An animatronic eye blinks with two lids on one axis; this is the upper one. The same piece must serve right and left eyes. Angles count upward from straight ahead, seen from the side.

- Ball: 33.7 mm in radius over its pupil, which is 29 mm across.
- Pivots: M3 screws on the lid axis, one from each side, their tips 35.4 mm from the ball's centre.
- Lower lid: shell 39.5 mm in outside radius, ears from 39.6 mm outward. When shut its rim stands at -9.7°.
- Motion: 38° down from open to shut. Open, the pupil is clear; shut, the front of the ball is covered.
- Drive: a rod on the outboard side, on a shoulder screw with 4 mm of M3 thread, 17 mm from the axis at 96° when open. The rod's inner face runs 39.5 mm out. Force up to 16 N.
- It is seen from close by.
- 400 a year.

The pupil's edge lies at asin(14.5/33.7) = 25.5°, so the open rim is set at 29°. Shut, it comes down to -9°, within a degree of the other lid. The shell spans 90°, so its upper edge is still at 81° when shut and no gap shows above it from the front.

Its outside radius matches the lower lid's, 39.5 mm, so the two stop edge to edge, 0.6 mm apart. At 2 mm thick it clears the ball by 3.8 mm.

The ears lie between 36 and 39.2 mm, just inside the other lid's. Each has a 3.3 mm running hole and a lug with a seat for a brass insert. Only the outboard lug is driven. The second one lets a single piece fit either eye.

It is printed in PLA in fine layers, standing on one ear. The pivot holes then lie in the plane of the layers and come out round, and the visible curve is smoother.

The part in build123d (millimetres):

```python
"""Upper lid."""

from math import cos, radians, sin
from build123d import *

RUN = 0.3
M3_RUN = 3.3
INSERT_D = 4.0
INSERT_L = 4
SHELL_R, SHELL_T = 39.5, 2
UPPER_RIM = 29
UPPER_SPAN = 90
EAR_R, UPPER_EAR, LOWER_EAR = 7.5, (36, 39.2), (39.6, 43)
LID_LUG_R, LID_LUG_END, LID_LUG_W, LID_LUG_WAIST, LID_LUG_CORNER, LID_LUG_EDGE = 17, 21.5, 20, 12, 5, 0.5
UPPER_LUG = 96
EAST = (1, 0, 0)
WEST = (-1, 0, 0)
ON, UNDER = (Align.CENTER, Align.CENTER, Align.MIN), (Align.CENTER, Align.CENTER, Align.MAX)
SIDES = (1, -1)


def around(r, angle):
    """(y, z) at radius r from the lid axis, angle degrees up from straight ahead."""
    return -r * cos(radians(angle)), r * sin(radians(angle))


def bore(at, out, d, depth, lead=0):
    """A hole from a face whose normal is out, with a lead-in."""
    with Locations(Plane(at, z_dir=out)):
        Cylinder(d / 2, depth, align=UNDER, mode=Mode.SUBTRACT)
        if lead:
            Cone(d / 2, d / 2 + lead, lead, align=UNDER, mode=Mode.SUBTRACT)


def lug_outline():
    """A lid's lug, along -x from the pivot."""
    with BuildSketch() as lug:
        Polygon((-LID_LUG_END, LID_LUG_W / 2), (-LID_LUG_END, -LID_LUG_W / 2), (-EAR_R / 2, -LID_LUG_WAIST / 2), (-EAR_R / 2, LID_LUG_WAIST / 2), align=None)
        fillet(lug.vertices().group_by(Axis.X)[0], LID_LUG_CORNER)
        Circle(EAR_R)
    return lug.sketch


first = UPPER_RIM
span = UPPER_SPAN
lug_angle = UPPER_LUG
ear = UPPER_EAR

with BuildPart() as lid:
    with BuildSketch(Plane((0, 0, 0), x_dir=EAST, z_dir=(0, *around(1, first + 90)))):
        Circle(SHELL_R)
        Rectangle(2 * SHELL_R, SHELL_R, align=(Align.CENTER, Align.MAX), mode=Mode.INTERSECT)
    revolve(axis=Axis((0, 0, 0), WEST), revolution_arc=span)
    with BuildPart() as lugs:
        extrude(Plane.YZ * lug_outline().rotate(Axis.Z, -lug_angle), ear[1], both=True)
        chamfer(lugs.edges().group_by(Axis.X)[0] + lugs.edges().group_by(Axis.X)[-1], LID_LUG_EDGE)
    Sphere(SHELL_R - SHELL_T, rotation=(0, 90, 0), mode=Mode.SUBTRACT)
    Box(2 * ear[1], 3 * SHELL_R, 3 * SHELL_R, mode=Mode.INTERSECT)
    for s in SIDES:
        if ear is LOWER_EAR:  # room for the upper lid's ear
            bore((s * ear[0], 0, 0), (s, 0, 0), 2 * EAR_R + 1, ear[0])
        else:
            with Locations(Plane((s * ear[0], 0, 0), z_dir=(s, 0, 0))):
                Cylinder(EAR_R, ear[1] - ear[0] - LID_LUG_EDGE, align=ON)
        bore((s * ear[1], 0, 0), (s, 0, 0), M3_RUN, ear[1], RUN)
        bore((s * ear[1], *around(LID_LUG_R, lug_angle)), (s, 0, 0), INSERT_D, INSERT_L + 0.5)

result = lid.part
```
